In the robot's base a sleeved cable loop rolls and slides round a ring-shaped channel whenever the waist turns, up to 170° each way. The outer wall is painted cast iron, which would wear the sleeve through. Give it a smooth, greased running surface.

Heights are from the channel's floor. The wall has a radius of 131 mm and ends at an open rim 137 mm up. A 4 mm fillet joins it to the floor. At the rear a cable duct opens through the wall, 43.4° to each side of centre and up to 66 mm high. On one side of it, 60° from the rear's centre, a rib 20 mm wide and 49 mm high crosses the channel. Loads are only the cable's weight and its spring against the wall. 300 a year.

PET slides well on a fabric sleeve, stands grease, and comes as flat sheet. At 1 mm thick it bends to the wall's radius with a surface strain of 0.5 / 130.5, about 0.4%, so it springs into place and needs no forming. It is laser-cut flat, about 815 mm long, and bonded to the wall.

It covers 358°, which leaves a 2° gap for fitting and for growth in the heat. Over 244° it is 130 mm high, from 5 mm above the floor, just clear of the fillet, to 2 mm below the rim. Over the rest its lower edge steps up to 69 mm and passes above both duct and rib. One strip with a step leaves no joint between upper and lower pieces for the cable to catch on.

The part in OpenSCAD (millimetres):

```openscad
// Wall liner. Heights count from the base's underside, 14 below the channel's floor.
// The arc's angles are places in the base, whose rear is at 90; the liner is drawn with its start on +x.

$fn = 360;  // one facet per degree, so both steps of the liner share their facets

DRUM_R = 141;
DRUM_H = 151;
DRUM_WALL = 10;
FLOOR_T = 14;
DUCT_H = 98;
DUCT_ROOF = 18;
RACE_R = DRUM_R - DRUM_WALL;
RACE_FILLET = 4;
LINER_T = 1;
WALL_LINER_ARC = [160, 404, 518];
WALL_LINER_Z = [FLOOR_T + RACE_FILLET + 1, DUCT_H - DUCT_ROOF + 3, DRUM_H - 2];

module oblong(u0, u1, v0, v1) {
    translate([u0, v0]) square([u1 - u0, v1 - v0]);
}

module liner() {
    start = WALL_LINER_ARC[0];
    top = WALL_LINER_Z[2];
    for (i = [0, 1])
        rotate_extrude(angle = WALL_LINER_ARC[i + 1] - start)
            oblong(RACE_R - LINER_T, RACE_R, WALL_LINER_Z[i], top);
}

liner();
```
